We need a gripping prong for the top face of an underwater gripper's jaw. A second prong sits on the jaw's lower face, and an opposing tip closes between them.

Coordinates: x = 0 at the jaw pivots, prong toward -x, y = 0 on the gripper's centreline.

- The jaw is 13 mm thick, with 4 mm through holes at (-73, 26) and (-59.5, 17.3) for fixing both prongs. An owner must be able to replace them.
- The opposing tip is also 13 mm thick. It enters between the prongs forward of x = -81 and must not rub.
- Grip from about x = -66 to -102, crossing the centreline near the end.
- Up to 125 N at the tip, possibly all on this prong.
- Nothing may stand proud of the outer face to snag rope.
- Seawater and sand. Quantity: 1,000 a year.

The jaw and the opposing tip are equally thick, so a flat inner face would rub. I mill it back 0.8 mm forward of x = -81 and leave it flat behind, where it seats on the jaw.

The two 4 mm holes are 16 mm apart and stop the prong from turning. Posts run through the whole stack; their heads sink into seats 5.8 across and 2.2 deep, so the outer face stays clear of snags. A 0.4 mm chamfer breaks that face's edge.

The gripping edge is an arc with round gaps of 1.7 mm at 2.7 pitch. Load hardly matters: 125 N at the tip, 48 mm from the farther post, puts 125 × 48 / 16 = 375 N on the nearer one, or 375 / (4 × 8.8) = 11 MPa in its hole. The 11 mm thickness instead spreads the prongs' contacts sideways, which resists twisting of the catch.

6061-T6 plate is milled from both faces, then hard anodised for wear.

CAD program (FreeCAD, mm):

```python
"""Upper prong."""

import math

import FreeCAD as App
import Part
from FreeCAD import Vector

TOOTH_PITCH, GULLET_D = 2.7, 1.7
PRONG_T, PRONG_EDGE = 11, 0.4
PRONG_RELIEF, PRONG_RELIEF_X = 0.8, -81  # room for the opposing tip
PRONG_TEETH = [(-66.2, 12.8), (-85, 6.7), (-103.4, -7)]
POSTS = [(-73, 26), (-59.5, 17.3)]
POST_D = 4
POST_HEAD_H = 2.2
POST_SEAT_D = 5.8


def line(*points):
    return Part.LineSegment(*[Vector(*p) for p in points])


def arc(*points):
    return Part.Arc(*[Vector(*p) for p in points])


def circle(*points):
    return Part.Circle(*[Vector(*p) for p in points])


def corners(solid, *points):
    """The solid's upright edges at the points."""
    return [e for e in solid.Edges
            if any(e.CenterOfMass.distanceToPoint(Vector(*p)) < 1e-3 for p in points)]


def gullets(points, first, count):
    """Centres of the round gaps between the teeth, along a straight or curved edge."""
    edge = line(*points) if len(points) == 2 else arc(*points)
    return [edge.value(edge.parameterAtDistance(first + k * TOOTH_PITCH, edge.FirstParameter))
            for k in range(count)]


PRONG_GULLETS = gullets(PRONG_TEETH, 1.9, 15)


def round_horn(hollow, crown, horn, radius):
    """Ends and middle of the rounding between the hollow and the crowned circle."""
    c1, r1 = hollow.Center, hollow.Radius + radius
    c2, r2 = crown.Center, crown.Radius - radius
    span = c2 - c1
    dist = span.Length
    along = (r1**2 - r2**2 + dist**2) / (2 * dist)
    across = math.sqrt(r1**2 - along**2)
    u = span / dist
    v = Vector(-u.y, u.x, 0)
    tip = Vector(*horn)
    centre = min((c1 + u * along + v * (s * across) for s in (-1, 1)),
                 key=tip.distanceToPoint)
    start = c1 + (centre - c1) * (hollow.Radius / r1)
    end = c2 + (centre - c2) * (crown.Radius / r2)
    middle = centre + (tip - centre) * (radius / tip.distanceToPoint(centre))
    return start, middle, end


def prong_blank():
    root, back, horn, heel = (-54.8, 10.3), (-52.9, 20.5), (-71.2, 31.9), (-99.8, 14)
    start, middle, end = round_horn(
        circle(back, (-61.5, 24.3), horn), circle(horn, (-86, 24.3), heel), horn, 1.2)
    outline = [
        line(PRONG_TEETH[0], root),
        line(root, back),
        arc(back, (-61.5, 24.3), start),
        arc(start, middle, end),
        arc(end, (-86, 24.3), heel),
        line(heel, PRONG_TEETH[2]),
        arc(*PRONG_TEETH[::-1]),
    ]
    face = Part.Face(Part.Wire([c.toShape() for c in outline]))
    blank = face.extrude(Vector(0, 0, PRONG_T)).translated(Vector(0, 0, -PRONG_T / 2))
    blank = blank.makeFillet(1.2, corners(blank, root, back, PRONG_TEETH[2]))
    return blank.makeFillet(3, corners(blank, heel))


side = 1

part = prong_blank()
outer_face = max(part.Faces, key=lambda f: side * f.CenterOfMass.z)
part = part.makeChamfer(PRONG_EDGE, outer_face.Edges)

cuts = [Part.makeCylinder(GULLET_D / 2, 2 * PRONG_T, Vector(p.x, p.y, -PRONG_T))
        for p in PRONG_GULLETS]
for x, y in POSTS:
    cuts.append(Part.makeCylinder(POST_D / 2, 2 * PRONG_T, Vector(x, y, -PRONG_T)))
    cuts.append(Part.makeCylinder(POST_SEAT_D / 2, 2 * POST_HEAD_H,
                                  Vector(x, y, side * PRONG_T / 2 - POST_HEAD_H)))
cuts.append(Part.makeBox(30, 70, 2 * PRONG_RELIEF,
                         Vector(PRONG_RELIEF_X - 30, -35, -side * PRONG_T / 2 - PRONG_RELIEF)))

result = part.cut(cuts)
Part.show(result)
```
